A clip holds one leg of a garment bar flat against the inside of a cabinet door.

- The leg is a 6 mm steel rod that lies on the door's face. It is straight for 29.7 mm between an upper bend, which comes out of the door's plane, and a lower one.
- The bar stands 50 mm out from the door and carries 20 N. At worst all of that hangs at one end, so one clip takes 20 N downward and a tilting moment of 20 x 47 = 940 Nmm.
- The door is 18 mm plywood. Fixings are 3.5 x 13 pan-head tapping screws, with heads 6.7 across.
- The rod must not rattle when the door is swung.
- Two per cabinet, 6,000 a year. The shop has small presses and a multi-slide.

At 6,000 a year a small tool pays, so the clip is blanked and pierced in one stroke from 2 mm S355 strip, formed on the multi-slide and zinc plated.

It is 29 mm high, nearly the whole straight part of the leg, because height is what resists tilting. The two screws sit 14.5 mm above the lower edge and share 940 / 14.5 = 65 N of pull.

The hump's inner radius is 3 mm, the rod's own, but it is only 5.7 mm high inside, 0.3 mm less than the rod. A 6 mm hump would just touch the rod: the clip would have no bite on it, and a hump formed 0.1 mm too high would leave it loose to rattle. At 5.7 mm the crown meets the rod first and the screws clamp it, and a hump 0.1 mm too high still has 0.2 mm of bite. The feet may then stand about 0.3 mm off the door. From the crown the strip slopes down at 50 degrees to flat feet, 38 mm wide overall. The 4 mm screw holes are 13 mm either side of the middle, so the screw heads lie wholly on the flat, clear of the bends. The outer corners are rounded to 3 mm.

The part in CadQuery (millimetres):

```python
"""Bar saddle."""

import math
import cadquery as cq

CLEAR_35 = 4
BAR_D = 6
SADDLE_W = 38
SADDLE_H = 29
SADDLE_T = 2
SADDLE_SCREW = 13
SADDLE_SLOPE = 50
SADDLE_BITE = 0.3  # the hump is this much lower than the rod, so that the screws clamp it

seat, slope, mid = (BAR_D + SADDLE_T) / 2, math.radians(SADDLE_SLOPE), SADDLE_T / 2
apex = BAR_D / 2 - SADDLE_BITE + seat / math.cos(slope)
bend = 1.5 * SADDLE_T

# sharp corners of the sheet's upper and lower sides
top_apex = apex + mid / math.cos(slope)
low_apex = apex - mid / math.cos(slope)
top_foot = (top_apex - SADDLE_T) / math.tan(slope)
low_foot = low_apex / math.tan(slope)

saddle = (
    cq.Workplane("XZ")
    .polyline([
        (-SADDLE_W / 2, 0),
        (-low_foot, 0),
        (0, low_apex),
        (low_foot, 0),
        (SADDLE_W / 2, 0),
        (SADDLE_W / 2, SADDLE_T),
        (top_foot, SADDLE_T),
        (0, top_apex),
        (-top_foot, SADDLE_T),
        (-SADDLE_W / 2, SADDLE_T),
    ])
    .close()
    .extrude(SADDLE_H / 2, both=True)
)

# bends: x, z and radius
for x, z, radius in [
    (-low_foot, 0, bend + mid),
    (low_foot, 0, bend + mid),
    (-top_foot, SADDLE_T, bend - mid),
    (top_foot, SADDLE_T, bend - mid),
    (0, low_apex, seat - mid),
    (0, top_apex, seat + mid),
]:
    saddle = saddle.edges(cq.selectors.NearestToPointSelector((x, 0, z))).fillet(radius)

result = (
    saddle.edges("|Z")
    .fillet(3)
    .copyWorkplane(cq.Workplane("XY", origin=(0, 0, SADDLE_T)))
    .pushPoints([(-SADDLE_SCREW, 0), (SADDLE_SCREW, 0)])
    .hole(CLEAR_35)
)
```
